The manifold joins the valves of a hydraulic power unit. Origin: valve centre line, top face; x right, y back, z up, in mm.

Top (x, y): seven ISO 4401-03 stations, spools along y, x -153 to 189 at 57 pitch; accumulator G3/4 (-277, 0); filter (278, 21), M8 on 86 x 68, inlet 25 before outlet; M10 eye (-200, 46).

Rear (x, z): two G3/8 hose ports a station, z -22 and -62; relief valves, 7/8-14, (-209, -42), (278, -62); cable rail, M5, (-5, -18), (254, -18).

Front (x, z): check valve, 7/8-14, (245, -42); bleed valve, 3/4-16, (-209, -90); pump G3/8 (278, -22); return G3/4 (-76, -90); gauge G1/8 (-255, -94); test points G1/4, x 18, 75, 132, z -62.

Below: M8 screws, x -306, 220, y -19, 45.

20 L/min, 75 bar; 200 a year.

The task is to lead pressure and tank oil past seven stations without a drilling running into one of another circuit. I mill the block from C45, 650 x 120 x 118 mm.

The tank gallery, 18 mm in diameter, lies straight under the stations' T ports, 90 mm down. The 14 mm pressure gallery lies 37 mm in front of the centre line, clear of the A and T ways. An 8 mm cross-drilling from the rear joins each P port to it, and passes the A way with 3.1 mm of wall. In 154 mm², 20 L/min runs at 2.2 m/s.

Both galleries are over 30 diameters long, so they are gun drilled from the left end and plugged.

Even the 3.1 mm wall sees only about 7.5 MPa x 8 / (2 x 3.1) = 10 MPa. The ports' room sets the block's size, not strength.

The valve face is ground for its O-rings. Black oxide, 1 µm thick, leaves face and threads to size.

The part in CadQuery (millimetres):

```python
"""Manifold."""

import math
import cadquery as cq

G18 = (9.73, 0.907)
G14 = (13.16, 1.337)
G38 = (16.66, 1.337)
G12 = (20.96, 1.814)
G34 = (26.44, 1.814)
UNF34, UNF78 = (19.05, 1.588), (22.23, 1.814)  # cartridge cavities, sizes 8 and 10
M5 = (5, 0.8)
M8 = (8, 1.25)
M10 = (10, 1.5)
CLEAR = {3: 3.4, 4: 4.5, 5: 5.5, 6: 6.6, 8: 9, 10: 11, 16: 17}
TAPPED = {  # core drill, length of the thread, length of the core hole
    M5: (4.2, 12, 15), M8: (6.8, 16, 20), M10: (8.5, 20, 23), G18: (8.8, 10, 12), G14: (11.8, 12.5, 15), G38: (15.25, 13, 16), G12: (19, 15, 18), G34: (24.5, 17, 20),
    UNF34: (17.5, 14, 21), UNF78: (20.5, 14.5, 24),
}
SPOT_DEPTH, SPOT_FACES = 1, {G18: 19, G14: 25, G38: 28, G34: 42, UNF34: 30, UNF78: 34}
CAVITIES = {UNF34: (20.6, 2.5, 12.7, 29), UNF78: (24, 2.7, 15.87, 34)}  # cartridge sizes 8 and 10: O-ring seat and its depth, reamed nose and its depth
DRILL_POINT = 118
TANK_TOP = 471
TRAY_T = 3
LID_T = 6
LID_SPACER = (6.4, 12, 2)
LID_Z = TANK_TOP + TRAY_T + LID_SPACER[2] + LID_T
MANIFOLD_EYE = (-200, 46)
AXIS_H = 90
AXIS_Z = LID_Z + AXIS_H
PUMP_PORT_Z = 26
MANIFOLD_TOP = 620
MANIFOLD_X, MANIFOLD_FRONT, MANIFOLD_REAR, MANIFOLD_H = (-320, 330), -57, 63, 118
MANIFOLD_CHAMFER, FRONT_SEAT, REAR_SEAT = 1, MANIFOLD_FRONT + SPOT_DEPTH, MANIFOLD_REAR - SPOT_DEPTH
MANIFOLD_PAD_X, MANIFOLD_COUNTERBORE = (-306, 220), 34
MANIFOLD_HOLES = [(x, y) for x in MANIFOLD_PAD_X for y in (-19, 45)]
STATION_PITCH = 57
STATIONS = [-153 + k * STATION_PITCH for k in range(7)]
SPARE = STATIONS[0]
STACKED = STATIONS[3:6]
NG6_PORTS = {"P": (1.25, -10.4), "A": (-7.55, 0), "T": (1.25, 10.4), "B": (9.95, 0)}  # ISO 4401-03, x along the spool
NG6_BOLTS = [(-20.25, 15.5), (20.25, 16.25), (20.25, -16.25), (-20.25, -15.5)]
NG6_PIN = (12.75, -16.25)
NG6_PIN_HOLE = (4, 5)
NG6_PORT_D = 6.5
P_GALLERY, T_GALLERY = (-37, -42, 14), (1.25, -90, 18)  # y, z, diameter
A_PORT_Z = -62
B_PORT_Z = -22
WORK_WAY_D = 7
SWITCH_PORT_Z, SWITCH_LINK_Y, TEST_WAY_D = -96, 35, 5  # a spare port on each clamping way, and the drilling that leads to it
ACCUMULATOR_X, SYSTEM_TAP, BLEED_X, T_PORT_X, CHECK_X = -277, (-255, -94), -209, -76, 245
FILTER_X, FILTER_Y, FILTER_INLET_Y, FILTER_PORT_D = 278, 21, -25, 8.8
FILTER_HOLES = [(x, y) for x in (-43, 43) for y in (-34, 34)]
INLET_Z = AXIS_Z + PUMP_PORT_Z - MANIFOLD_TOP
PUMP_TAP = (FILTER_X, -30, A_PORT_Z)  # under the inlet, ahead of the filter
RELIEF_TAPS = [(BLEED_X, *P_GALLERY[:2]), PUMP_TAP]  # where the accumulator's relief valve and the pump's take their oil
SIZE_8_SIDE_PORT, SIZE_10_SIDE_PORT = 17.5, 19
ADAPTER_BORE = 15
TIE_RAIL_X = (-5, 234)
TIE_RAIL_SCREWS = [(TIE_RAIL_X[0], -18), (TIE_RAIL_X[1] + 20, -18)]
X, Y, Z = cq.Vector(1, 0, 0), cq.Vector(0, 1, 0), cq.Vector(0, 0, 1)


def point_length(d, angle):
    return d / 2 / math.tan(math.radians(angle / 2))


def hole_room(cuts, angle):
    """What the cuts of one hole take away, along z. Drilled holes end in the drill's point."""
    room = cq.Workplane("XZ")
    for kind, d, depth in cuts:
        tip = depth + (point_length(d, angle) if kind == "drill" else 0)
        room = (
            room.polyline([(0, 0), (d / 2, 0), (d / 2, depth), (0, tip)])
            .close()
            .revolve(360, (0, 0), (0, 1))
        )
    return room.val()


def facing(origin, z_dir):
    """The place of a piece whose z points along z_dir."""
    return cq.Plane(origin, normal=z_dir).location


def station_spot(x, point):
    """Where a point of the NG6 pattern lies on the manifold: the spools run along y."""
    return x - point[1], point[0]


def port_cuts(thread, seat):
    """A tapped hole whose thread begins `seat` under the face: on a spot face, if that is more than 0. A cartridge's cavity has its O-ring seat and nose too."""
    core, thread_l, core_l = TAPPED[thread]
    cuts = [("drill", core, seat + core_l), ("tap", thread[0], seat + thread_l)]
    if seat:
        cuts.append(("counterbore", SPOT_FACES[thread], seat))
    if thread in CAVITIES:
        seal_d, seal_l, nose, nose_l = CAVITIES[thread]
        cuts += [("counterbore", seal_d, seat + seal_l), ("ream", nose, seat + nose_l)]
    return cuts


def manifold_drillings():
    """Every hole: its mouth, its way and its cuts."""
    (py, pz, pd), (ty, tz, td) = P_GALLERY, T_GALLERY
    (left, right), front, rear, bottom = MANIFOLD_X, MANIFOLD_FRONT, MANIFOLD_REAR, -MANIFOLD_H
    drillings = []

    def drill(mouth, way, *bores, thread=None, seat=0, more=()):
        cuts = [*(port_cuts(thread, seat) if thread else []), *[("drill", d, depth) for d, depth in bores], *more]
        drillings.append((mouth, way, cuts))

    def port(mouth, way, thread, *bores):
        drill(mouth, way, *bores, thread=thread, seat=SPOT_DEPTH)

    def plug(mouth, way, thread, *bores):
        drill(mouth, way, *bores, thread=thread)

    plug((left, py, pz), X, G38, (pd, CHECK_X - 20 - left), (8, CHECK_X - left))  # P gallery, from the check valve's side
    plug((left, ty, tz), X, G12, (td, FILTER_X + 5 - left))  # T gallery
    for x in STATIONS:
        for bolt in NG6_BOLTS:
            drill((*station_spot(x, bolt), 0), -Z, thread=M5)
        drill((*station_spot(x, NG6_PIN), 0), -Z, NG6_PIN_HOLE)
        for name, z in (("P", pz), ("T", tz), ("A", A_PORT_Z), ("B", B_PORT_Z)):
            drill((*station_spot(x, NG6_PORTS[name]), 0), -Z, (WORK_WAY_D if name == "T" else NG6_PORT_D, 1 - z))
        plug((station_spot(x, NG6_PORTS["P"])[0], rear, pz), -Y, G18, (8, rear - py))
        for name, z in (("A", A_PORT_Z), ("B", B_PORT_Z)):
            (plug if x == SPARE else port)((x, rear, z), -Y, G38, (WORK_WAY_D, rear - NG6_PORTS[name][0] + 2))
    for x in STACKED:  # each clamping way, behind its pilot check: a test point in front, and at the rear a plugged port for a pressure switch
        port((x, front, A_PORT_Z), Y, G14, (TEST_WAY_D, NG6_PORTS["A"][0] - front))
        plug((x, rear, SWITCH_PORT_Z), -Y, G18, (TEST_WAY_D, rear - SWITCH_LINK_Y + 1))
        plug((x, SWITCH_LINK_Y, bottom), Z, G18, (6, A_PORT_Z - bottom))
    port((ACCUMULATOR_X, 0, 0), -Z, G34, (ADAPTER_BORE, 6 - pz))
    plug((ACCUMULATOR_X, rear, pz), -Y, G18, (8, rear - py))
    port((SYSTEM_TAP[0], front, SYSTEM_TAP[1]), Y, G18, (4, py - front + 1))  # system gauge
    plug((SYSTEM_TAP[0], py, bottom), Z, G18, (6, pz - bottom))
    port((BLEED_X, front, tz), Y, UNF34, (8, ty - front))  # bleed valve: P at the side, T at the nose
    plug((BLEED_X, FRONT_SEAT + SIZE_8_SIDE_PORT, bottom), Z, G18, (6, pz - bottom))
    for x, y, z in RELIEF_TAPS:  # relief valves: P at the nose, T at the side
        port((x, rear, z), -Y, UNF78, (8, rear - y))
        plug((x, REAR_SEAT - SIZE_10_SIDE_PORT, bottom), Z, G18, (8.5, z - bottom))
        plug((x, rear, tz), -Y, G18, (8, rear - ty))
    plug((*PUMP_TAP[:2], bottom), Z, G18, (8.5, INLET_Z - bottom))
    plug((right, *PUMP_TAP[1:]), -X, G18, (6, right - FILTER_X))  # takes a test gauge, to set the pump
    port((T_PORT_X, front, tz), Y, G34, (17.5, ty - front))
    port((FILTER_X, front, INLET_Z), Y, G38, (10, FILTER_Y + FILTER_INLET_Y - front + 3))  # from the pump to the filter
    drill((FILTER_X, FILTER_Y + FILTER_INLET_Y, 0), -Z, (FILTER_PORT_D, 1 - INLET_Z))
    drill((FILTER_X, FILTER_Y, 0), -Z, (FILTER_PORT_D, 1 - pz))  # from the filter to the check valve's nose
    plug((right, FILTER_Y, pz), -X, G38, (11, right - CHECK_X + 3))
    port((CHECK_X, front, pz), Y, UNF78, (10, FILTER_Y - front + 1))
    for x, y in FILTER_HOLES:
        drill((FILTER_X + x, FILTER_Y + y, 0), -Z, thread=M8)
    drill((*MANIFOLD_EYE, 0), -Z, thread=M10)
    for x, z in TIE_RAIL_SCREWS:
        drill((x, rear, z), -Y, thread=M5)
    for x, y in MANIFOLD_HOLES:
        drill((x, y, 0), -Z, (CLEAR[8], MANIFOLD_H + 2), more=[("counterbore", 15, MANIFOLD_COUNTERBORE)])
    return drillings


manifold = (
    cq.Workplane("XY", origin=(MANIFOLD_X[0], MANIFOLD_FRONT, -MANIFOLD_H))
    .box(MANIFOLD_X[1] - MANIFOLD_X[0], MANIFOLD_REAR - MANIFOLD_FRONT, MANIFOLD_H, centered=False)
    .faces("|Z")
    .edges()
    .chamfer(MANIFOLD_CHAMFER)
    .edges("|Z")
    .chamfer(MANIFOLD_CHAMFER)
)
rooms = [hole_room(cuts, DRILL_POINT).moved(facing(mouth, way)) for mouth, way, cuts in manifold_drillings()]

result = cq.Workplane(obj=manifold.val().cut(*rooms).clean())
```
